The user tightens a chuck by turning this pinion with a square key, 7.85 mm across flats, at up to 15 N m. It lies radially in the chuck's body; measured from the chuck's axis, a 24 mm bore comes in from the rim at 50 mm to 24.5 mm, a 6 mm hole goes on from there into the 22 mm through bore, which must stay clear, and a fixed pin of 4.7 mm crosses at 42 mm, its centre line 11 mm beside the pinion's axis, to stop it from coming out. It drives a bevel ring at right angles with 34 teeth, module 2 at 34 mm radius and 31.5° pressure angle, whose teeth begin at 24.5 mm; the chuck has two such places, so 3,000 a year, greased but with some dust.

Ten teeth give the hand a ratio of 3.4 and measure 23.4 mm over the tips, so the whole pinion drops in through the 24 mm bore. It is 16MnCr5, turned, broached, its teeth milled gap by gap, then case-hardened and ground on the journals.

It runs in two places: a 23.95 mm head near the rim and a 5.95 mm pilot that stops 12.5 mm from the chuck's axis, 1.5 mm short of the through bore. Behind the teeth a 14 mm neck lets the cutter run out. At 15 N m its shear stress is 16 × 15,000 / (π × 14³) = 28 MPa.

A groove 5 mm wide and 17 mm across at its bottom takes the pin with 0.15 mm below it, so the pinion turns freely but cannot leave.

The socket is 8 mm square and 10 mm deep; its drilled hole goes 2 mm deeper for the broach's chips. The groove leaves 2.8 mm of wall at the square's corners. On its axis the head ends 1 mm under the rim, but the rim is round: at two sides the edge of a 1 mm chamfer would lie √(49² + 10.975²) = 50.2 mm from the chuck's axis and stand 0.2 mm proud. So the head's chamfer is 3 mm; its edge lies at √(49² + 8.975²) = 49.8 mm, under the rim even with the 0.15 mm that the pin lets the pinion move outward. Outside the groove 1.5 mm of the head's journal is left.

The part in build123d (millimetres):

```python
"""Pinion."""

from math import atan, cos, degrees, pi, radians, sin, sqrt, tan
from build123d import *

PLAY = 0.05  # running fits; it comes off the shaft
EDGE = 0.5  # chamfer on the pilot's end
HEAD_EDGE = 3  # chamfer that keeps the head under the round rim
PINION_D = 24
PILOT_D = 6
RETAINER_R = 42
MODULE, RING_TEETH, PINION_TEETH, ADDENDUM, BACKLASH = 2, 34, 10, 1.6, 0.32
PRESSURE_ANGLE, TOE, PINION_ROOT = 31.5, 24.5, 7.8
HEEL = MODULE * RING_TEETH / 2
PITCH_CONE = atan(PINION_TEETH / RING_TEETH)
CONE_L = HEEL / cos(PITCH_CONE)
TIP_ANGLE = atan(ADDENDUM / CONE_L)
PINION_TOP, PILOT_END = 49, 12.5  # from the chuck's axis
PINION_NECK_D, PINION_NECK_W, PINION_GROOVE_D, PINION_GROOVE_W = 14, 2.5, 17, 5
SQUARE, SOCKET_SINK, SOCKET_DEPTH, SOCKET_DRILL, SOCKET_DRILL_DEPTH = 8, 13, 10, 8.3, 12


def polar(r, angle):
    return r * cos(radians(angle)), r * sin(radians(angle))


def turned(*outline):
    """A solid of revolution about z, from (radius, z) corners."""
    with BuildPart() as body:
        with BuildSketch(Plane.XZ):
            Polygon(*outline, align=None)
        revolve(axis=Axis.Z)
    return body.part


def pinion_gap():
    """A gap at the heel, from tip to tip; its flanks are involutes of the back cone."""
    pitch_r, alpha = MODULE * PINION_TEETH / 2 / cos(PITCH_CONE), radians(PRESSURE_ANGLE)
    flank = []
    for roll in (0.25, 0.4, 0.55, 0.7, 0.85, 1):
        r = pitch_r * cos(alpha) * sqrt(1 + roll**2)
        half = (pi * MODULE + BACKLASH) / (4 * pitch_r) - (tan(alpha) - alpha) + roll - atan(roll)
        flank.append(polar(HEEL * tan(PITCH_CONE + atan((r - pitch_r) / CONE_L)), degrees(half / cos(PITCH_CONE))))
    other = [(x, -y) for x, y in flank]
    with BuildLine() as gap:
        Spline(*reversed(flank))
        ThreePointArc(flank[0], (PINION_ROOT, 0), other[0])
        Spline(*other)
    return gap.wire()


def pinion_outline():
    """From the pilot to the head."""
    r, pilot, slope = (PINION_D - PLAY) / 2, (PILOT_D - PLAY) / 2, tan(PITCH_CONE + TIP_ANGLE)
    inner, outer = RETAINER_R - PINION_GROOVE_W / 2, RETAINER_R + PINION_GROOVE_W / 2
    return [
        (pilot - EDGE, PILOT_END), (pilot, PILOT_END + EDGE), (pilot, TOE), (TOE * slope, TOE), (HEEL * slope, HEEL), (PINION_NECK_D / 2, HEEL),
        (PINION_NECK_D / 2, HEEL + PINION_NECK_W), (r, HEEL + PINION_NECK_W), (r, inner), (PINION_GROOVE_D / 2, inner), (PINION_GROOVE_D / 2, outer),
        (r, outer), (r, PINION_TOP - HEAD_EDGE), (r - HEAD_EDGE, PINION_TOP)]


flanks = pinion_gap()
with BuildPart() as gap:
    for z in (TOE - 1, HEEL + 1):
        with BuildSketch(Plane.XY.offset(z)):
            with BuildLine():
                add(flanks)
                Polyline(flanks @ 0, (PINION_D, 0), flanks @ 1)
            make_face()
            scale(by=z / HEEL, about=(0, 0, 0))
    loft(ruled=True)
with BuildPart() as pinion:
    add(turned((0, PILOT_END), *pinion_outline(), (0, PINION_TOP)))
    with PolarLocations(0, PINION_TEETH, 180 / PINION_TEETH):
        add(gap.part, mode=Mode.SUBTRACT)
    with Locations((0, 0, PINION_TOP)):
        CounterSinkHole(SOCKET_DRILL / 2, SOCKET_SINK / 2, SOCKET_DRILL_DEPTH, 118)
        Box(SQUARE, SQUARE, 2 * SOCKET_DEPTH, mode=Mode.SUBTRACT)

result = pinion.part
```
